Two gears of this one design turn a finger motor's motion through a right angle, one to one. With five digits in a hand, that makes 3,000 a year.

Distances are in mm from the point where the two shaft axes cross.
- Shafts: 3 diameter, with a flat 0.99 off the axis. The flat runs toward the crossing, from 5.05 on the motor's shaft and from 5.1 on the driven one, which moves 0.1 toward the crossing when the finger closes. It has a 0.3 radius at its root.
- Motor face: at 6.25. It may take the gear's thrust, which should stay off the motor's shaft.
- A support bush, 3 in outside diameter, occupies the space from 0.5 to 2.5. The motor's shaft is stepped down to 1.5 to run in it.
- The housing leaves 8.3 diameter round the teeth.
- Peak torque 0.24 N m, in both directions, for a second at a time.
- Greased, and closed in for life.

The gear is tiny, keyed and bevelled, and 3,000 alike are needed. Cutting each one would be slow, so I choose metal injection moulding in 42CrMo4, hardened afterwards. The mould gives teeth, hub and keyed bore in one go.

Fourteen teeth of module 0.5 make a 7 mm pitch circle and 7.7 mm over the tips, which fits the 8.3 mm room. The face is 1.5 mm long. At its mean radius of 3 mm, 0.24 N m is about 80 N, or some 400 MPa at a tooth's root by the usual bending formula. Hardened steel has room for that.

Round its bore the gear begins at 2.8 mm, clear of the bush. Its 5 mm hub ends at 6.2, so it leans on the motor's face after 0.05 mm. The last 1.2 mm of the bore is round, and the key stops where the shaft's flat begins. That sets the depth, on the motor's shaft just as the hub meets the motor's face, and a small chamfer clears the flat's root radius. With both stops met at once, a few hundredths decide whether the face or the shaft takes the thrust. To keep it off the shaft, the flat on the motor's shaft must begin 0.1 nearer the face, at 5.15; the face then sets that gear's depth.

The part in build123d (millimetres):

```python
"""Mitre gear. The apex of its pitch cone is the origin; a tooth gap lies toward +x."""

import math
from build123d import *

MODULE, PRESSURE_ANGLE, BACKLASH = 0.5, 20, 0.05
MITRE_TEETH, MITRE_FACE, MITRE_HUB_D, MITRE_BACK = 14, 1.5, 5, 6.2  # back face from the apex
MITRE_SOCKET, FLAT_ROOT = 1.2, 0.3  # the bore is round so far into the hub; the shaft's flat begins there, in a radius
SHAFT_D = 3
SHAFT_FLAT = 1
UP = (Align.CENTER, Align.CENTER, Align.MIN)


def side(y=0.0):
    """The plane of a side view at y: its points are x, z, and it faces -y."""
    return Plane.XZ.offset(-y)


def turned(outline):
    """A solid of revolution about z from radius, z points."""
    return Solid.revolve(Face(Wire.make_polygon([(r, 0, z) for r, z in outline])), 360, Axis.Z)


def gap_flank(teeth):
    """One involute flank of a tooth gap that lies about +x, from the root to beyond the tip."""
    pitch_r, pressure = teeth * MODULE / 2, math.radians(PRESSURE_ANGLE)
    base_r, involute = pitch_r * math.cos(pressure), lambda a: math.tan(a) - a
    width = math.pi / 2 * MODULE + BACKLASH
    half = lambda r: width / 2 / pitch_r - involute(pressure) + involute(math.acos(min(base_r / r, 1)))
    radii = (pitch_r - 1.25 * MODULE, max(base_r, pitch_r - 0.7 * MODULE), pitch_r + 0.2 * MODULE, pitch_r + 1.2 * MODULE)
    return [(r * math.cos(half(r)), r * math.sin(half(r))) for r in radii]


def tooth_gap(teeth):
    left = gap_flank(teeth)
    right, beyond = [(x, -y) for x, y in left], (left[-1][0] + MODULE, 0)
    return Wire([Edge.make_line(right[0], left[0]), Edge.make_line(*left[:2]), Edge.make_three_point_arc(*left[1:]), Edge.make_line(left[-1], beyond),
                 Edge.make_line(beyond, right[-1]), Edge.make_three_point_arc(*right[:0:-1]), Edge.make_line(right[1], right[0])])


pitch_r, lean = MITRE_TEETH * MODULE / 2, math.sqrt(0.5)
inner = 1 - MITRE_FACE * lean / pitch_r
tip, root = (pitch_r + MODULE * lean, pitch_r - MODULE * lean), (pitch_r - 1.35 * MODULE * lean, pitch_r + 1.35 * MODULE * lean)
back_cone = Plane((0, 0, 2 * pitch_r), x_dir=(lean, 0, -lean), z_dir=(lean, 0, lean))
section = back_cone * tooth_gap(MITRE_TEETH / lean)
gap = Solid.make_loft([scale(section, k, about=(0, 0, 0), mode=Mode.PRIVATE).wire() for k in (inner - 0.05, 1.05)], ruled=True)
with BuildPart() as gear:
    add(turned([(0, root[1] * inner), (root[0] * inner, root[1] * inner), (tip[0] * inner, tip[1] * inner), tip, (MITRE_HUB_D / 2, 2 * pitch_r - MITRE_HUB_D / 2),
                (MITRE_HUB_D / 2, MITRE_BACK), (0, MITRE_BACK)]))
    add([Rot(0, 0, k * 360 / MITRE_TEETH) * gap for k in range(MITRE_TEETH)], mode=Mode.SUBTRACT)
    with BuildPart(mode=Mode.SUBTRACT):
        Cylinder(SHAFT_D / 2 + 0.01, MITRE_BACK, align=UP)
        with BuildSketch(side()):  # the key, whose end stops on the shaft; its chamfer clears the flat's root
            key, end = SHAFT_FLAT + 0.01, MITRE_BACK - MITRE_SOCKET
            Polygon((key, 0), (SHAFT_D, 0), (SHAFT_D, end), (key + FLAT_ROOT, end), (key, end - FLAT_ROOT), align=None)
        extrude(amount=SHAFT_D, both=True, mode=Mode.SUBTRACT)

result = gear.part
```
